A desk's base comes apart for packing: a crossbar slides onto a short stub at each end frame and is screwed there. This part is the stub. Datum: the frame's side face, x along the crossbar.

- The frame member is 20 mm square steel tube; the stub is welded to its face.
- The crossbar is a 20 mm square tube, 17 square inside, with rounded inner corners and a weld seam on top. Its end must close up against the frame's face.
- Its lower wall, 1.5 thick, has 7 mm holes at x = 20 and 50 for M6 x 12 screws from below.
- The crossbar must not turn. A foot on it can bring up to 47 Nm of bending.
- The buyer fits it by hand, and it is powder-coated with the frame.
- Room inside the crossbar: 100 mm of length.
- Two per desk, 6,000 a year.

Square bar inside square tube can't turn, so I start from 15 mm square S235, which welds well. It leaves 2 mm of play in all. The screws draw the tube's lower wall tight against it, and the free space lies on top, by the seam.

The stub is 70 long. Its corners are turned to 19 across, to clear the tube's inner radii wherever the bar lies. Both ends are coned to 9. One cone guides the crossbar on; the other takes the weld inside the outline of the bar, so the crossbar can still close up to the frame. With holes at 20 and 50 the part is the same from either end and can't be welded the wrong way round.

The holes are tapped M6 right through, with threads masked from the powder. Even if the full 47 Nm reached a hole, the stress there would be about 155 MPa, against a yield of 235; the weld must be tested.

The model, in CadQuery:

```python
"""Spigot. Square bar with its corners turned off to clear the tube's. One cone leads the crossbar on, the other takes the weld."""

import cadquery as cq

M6 = 6
SPIGOT, SPIGOT_L, SPIGOT_HOLES = 15, 70, (20, 50)
SPIGOT_CORNERS_D, SPIGOT_TIP_D = 19, 9


def bore(points, d, depth):
    return cq.Workplane("XY").pushPoints(points).circle(d / 2).extrude(depth)


spigot = (
    cq.Workplane("YZ", origin=(0, 0, SPIGOT / 2))
    .circle(SPIGOT_CORNERS_D / 2)
    .extrude(SPIGOT_L)
    .edges("%CIRCLE")
    .chamfer((SPIGOT_CORNERS_D - SPIGOT_TIP_D) / 2)
    .intersect(cq.Workplane("XY").box(SPIGOT_L, SPIGOT, SPIGOT, centered=(False, True, False)))
    .cut(bore([(x, 0) for x in SPIGOT_HOLES], M6, SPIGOT))
)

result = spigot
```
